At the rear of a glass lifter, a steered fork carries up to 4.3 kN; this piece joins its upright 35 mm stem to two legs and turns 90° each way. From the stem's axis, the legs' top ends cover 118 to 130 mm on each side and are 40 mm wide. A thrust washer of 62 mm outside diameter bears on the piece's top round the stem, a 16 mm stop pin stands 52 mm behind the axis, and a fixed inductive switch 70 mm ahead of it looks down on the top from 3 mm and must see steel at every steering angle. Ballast plates limit the radius to 136 mm; a turned wheel scrubs sideways with up to 3 kN at the floor, 275 mm below. 150 a year, outdoors.

The switch must see steel through half a turn, so the plain answer is a full disc. It is laser-cut from 20 mm S355, with no bending or machining.

The radius of 133 mm covers the legs' outer corners, which lie 131.5 mm from the axis, and stays 3 mm clear of the ballast.

Each leg pushes up with 2.15 kN, 124 mm out: about 270 N·m across the middle. The section through bore and pin hole has 214 mm of net width, so that is 19 MPa, and the scrubbing wheel's 3,000 N × 275 mm, half of it from each side, adds about 29. The thickness thus serves stiffness more than strength, since the switch works on a gap of 3 mm.

The bore is 35.2 mm, to slip over the stem. The stem is welded from below, which keeps the top flat for the washer. The pin's hole is 16.3 mm, for welding too.

The part in build123d (millimetres):

```python
"""Fork crown."""

from build123d import *

WELD_PLAY = 0.3  # on the diameter of a cut hole that takes a welded boss
BAR_D = 35
CROWN_T = 20
CROWN_R = 133
CROWN_PIN = 52
CROWN_PIN_D = 16
STEM_D = BAR_D


def disc(d, at=(0, 0), bore=0):
    with BuildSketch() as sketch:
        with Locations(at):
            Circle(d / 2)
            if bore:
                Circle(bore / 2, mode=Mode.SUBTRACT)
    return sketch.sketch


def holes(d, *centres, plane=Plane.XY):
    """Holes right through, square to a plane."""
    with Locations(plane):
        with Locations(*centres):
            Cylinder(d / 2, 3000, mode=Mode.SUBTRACT)


with BuildPart() as part:
    extrude(disc(2 * CROWN_R, bore=STEM_D + 0.2), CROWN_T)
    holes(CROWN_PIN_D + WELD_PLAY, (CROWN_PIN, 0))

result = part.part
```
